This is the moving table of a dispensing station, two in a machine, 600 a year. It carries a tilting spindle unit or, in its place, a 10 kg fixture, at up to 4 m/s².

Datum: middle of the upper front edge; x right, y back, z up.

- Below: two legs, each 10 wide and 12 high, centred at x = ±66, from y = 15 to 105. M4 screws pass through them at y = 25 and 95 into a saddle. A fixed cover lies between the legs, 2 higher than their middle; the legs' tops are at z = -14.
- On top: an upright with a foot 118 x 20, from y = 2 to 22. It has M5 threads at x = 0 and ±45, and a hole and a slot for 6 mm dowels at x = ±25, all at y = 12. It must return to its place after removal.
- At its steepest setting the spindle's motor, 56.4 wide, dips 6.7 below the top face, between y = 88 and 104.

A flat plate with pockets and holes on both sides suits milling from 6061-T6. It is 142 x 120, so it ends flush with the legs' outer faces, and 14 thick.

The motor needs a well. It is 68 x 30, 8 deep, from y = 82 to 112, so the motor clears its floor by 1.3 and 6 mm of plate remain. A 10 kg load is light for this: 98 N across the 132 between the legs gives about 1 MPa, even beside the well.

Two dowels for the upright are pressed 7 deep into the top face and stand 7 proud. Their holes are reamed along with that face. Three M5 screws come from below, sunk 5.5, so that nothing shows on top. Four M4 screws go down through the legs at x = ±66. Their heads are sunk 6.5, below the top face, and leave it free for a fixture.

For the upright to return to its place, the table must return to its own. The cover lies 4 below the plate and hides the M5 screws, so the table must come off first. Its M4 screws have 0.25 play each way in their 4.5 holes, and alone would let it come back 0.5 off. So two 4 x 24 dowels, pressed 6 deep into the saddle, pass through the legs and reach 6 into the plate. For them the underside has a reamed 4 mm hole at x = -66 and a slot along x, 5 long and 4.03 wide, at x = 66, both at y = 60 and 7 deep. An h8 dowel is at least 3.982 thick, so it has at most 0.03 play in the H7 hole and 0.05 in the slot, and the table comes back within 0.1.

The saddle's designer is asked for two 3.98 holes at the same places, through its 6 mm, and the legs' designer for a 4.5 hole in the middle of each leg.

CAD program (CadQuery, mm):

```python
"""Table."""

import cadquery as cq

LEG_W = 10
LEG_H = 12
TABLE_L, TABLE_HALF, TABLE_T = 120, 71, 14
MOTOR_WELL_Y, MOTOR_WELL, MOTOR_WELL_DEEP = 97, (68, 30), 8  # lets the spindle's motor swing down
LEG_Y = TABLE_HALF - LEG_W / 2
RISER_Y = (2, 22)
DOWEL_SEAT = 5.98
DOWEL_L = 14
SADDLE_DOWEL_D, SADDLE_DOWEL_SLOT, SADDLE_DOWEL_DEEP = 4, (5, 4.03), 7  # for two dowels that stand in the saddle
CLEAR = {3: 3.4, 4: 4.5, 5: 5.5, 6: 6.6, 8: 9}
COUNTERBORE = {3: 6.2, 4: 8, 5: 9.5, 6: 11, 8: 14}
TABLE_SCREW_D, TABLE_SCREW_GRIP = 4, 19.5
RISER_SCREW_D, RISER_SCREW_GRIP = 5, 8.5

MIDDLE = TABLE_L / 2
RISER_MIDDLE = sum(RISER_Y) / 2

table = (
    cq.Workplane("XY", origin=(0, MIDDLE, -TABLE_T))
    .box(2 * TABLE_HALF, TABLE_L, TABLE_T, centered=(True, True, False))
    .edges("|Z")
    .fillet(1)
)

motor_well = cq.Sketch().rect(*MOTOR_WELL).vertices().fillet(7)
table = (
    table.faces(">Z")
    .workplane(origin=(0, MOTOR_WELL_Y, 0))
    .placeSketch(motor_well)
    .cutBlind(-MOTOR_WELL_DEEP)
)

# table screws, from above
table = (
    table.faces(">Z")
    .workplane(origin=(0, MIDDLE, 0))
    .rarray(2 * LEG_Y, 70, 2, 2)
    .cboreHole(CLEAR[TABLE_SCREW_D], COUNTERBORE[TABLE_SCREW_D], TABLE_T + LEG_H - TABLE_SCREW_GRIP)
)

# riser screws, from below
table = (
    table.faces("<Z")
    .workplane(origin=(0, RISER_MIDDLE, -TABLE_T))
    .pushPoints([(x, 0) for x in (-45, 0, 45)])
    .cboreHole(CLEAR[RISER_SCREW_D], COUNTERBORE[RISER_SCREW_D], TABLE_T - RISER_SCREW_GRIP)
)

# riser dowels
table = (
    table.faces(">Z")
    .workplane(origin=(0, RISER_MIDDLE, 0))
    .pushPoints([(-25, 0), (25, 0)])
    .hole(DOWEL_SEAT, DOWEL_L / 2)
)

# this reamed hole locates the table on the saddle
table = (
    table.faces("<Z")
    .workplane(origin=(-LEG_Y, MIDDLE, -TABLE_T))
    .hole(SADDLE_DOWEL_D, SADDLE_DOWEL_DEEP)
)

# and this slot, which points at the hole, only clocks it
table = (
    table.faces("<Z")
    .workplane(origin=(LEG_Y, MIDDLE, -TABLE_T))
    .slot2D(*SADDLE_DOWEL_SLOT)
    .cutBlind(-SADDLE_DOWEL_DEEP)
)

result = table
```
